Please design the rail that holds up one side of a vehicle's plastic cover. Positions y run along the vehicle from its middle, rearward positive; heights are above the floor.

Two steel posts, 25 mm square, end at height 256, at y = ±330. Spacers and the end panels' top sheets, all 3 mm thick, lie on the rail, with the cover's inside above them at height 284. The panel sheets begin at y = ±350 and run past ±500; they want support over most of that. M5 screws come down through the cover at y = ±50, ±170 and ±370.

Directly below the rail, at y = 143 and 217, sit two M8 cap screws with 13 mm heads. They are fitted and tightened from above after the rail is in place.

Reckon with someone leaning on the cover with 300 N anywhere. Indoor use, 400 rails a year.

Between post tops at 256 and spacers at 281 there is room for exactly 25 mm, so I take 25 mm square tube in S235, as wide as the posts, with a 2 mm wall. Sawn to 990 mm, it reaches y = ±495 and supports the panel sheets well past their screws.

The six cover screws get countersunk holes for M5 rivet nuts in the top wall, since the tube is closed. For the hidden M8 screws I drill 14 mm through both walls at y = 143 and 217. The 13 mm heads pass, and so does the key.

Those holes are the weak place. With 300 N at y = 143 the moment is 300 × 187 × 473/660 = 40 N m, and the drilled section has about 590 mm³, which gives 68 MPa. S235 carries that easily.

CAD program (build123d, mm):

```python
"""Top rail. It lies along x, which is the vehicle's y; z = 0 is the tube's middle, 268.5 above the floor."""

from build123d import *

SIDES = (-1, 1)
RIVET_NUT = {5: (7, 9, 12), 6: (9, 11, 15)}
SHELL_SCREW_YS = (50, 170, 370)
TUBE_WALL = 3
TUBE_R = 4
POST_W = 25
POST_WALL = 2
TOP_RAIL_L = 990
PIVOT_Y = 180
SEAT_SCREW_X = 37


def turned(points):
    """Half section (radius, z) of a round piece."""
    with BuildSketch(Plane.XZ) as half:
        Polygon(*points, align=None)
    return half.sketch


def tube_section(width, height, wall, radius, plane):
    with BuildSketch(plane) as section:
        RectangleRounded(width, height, radius)
        RectangleRounded(width - 2 * wall, height - 2 * wall, radius - wall, mode=Mode.SUBTRACT)
    return section.sketch


def rivet_nut_hole(size):
    """Countersunk, through one wall of a tube from z = 0 down."""
    body, head, _ = RIVET_NUT[size]
    with BuildPart() as hole:
        revolve(turned([(0, 0), (head / 2, 0), (body / 2, (body - head) / 2), (body / 2, -2 * TUBE_WALL), (0, -2 * TUBE_WALL)]), Axis.Z)
    return hole.part


ACCESS_HOLES, ACCESS_D = [(PIVOT_Y + side * SEAT_SCREW_X, 0) for side in SIDES], 14  # over the two M8 cap screws below the rail

with BuildPart() as rail:
    extrude(tube_section(POST_W, POST_W, POST_WALL, TUBE_R, Plane.YZ), TOP_RAIL_L / 2, both=True)
    with Locations(*[(side * y, 0, POST_W / 2) for y in SHELL_SCREW_YS for side in SIDES]):
        add(rivet_nut_hole(5), mode=Mode.SUBTRACT)
    with Locations(*ACCESS_HOLES):
        Hole(ACCESS_D / 2)

result = rail.part
```
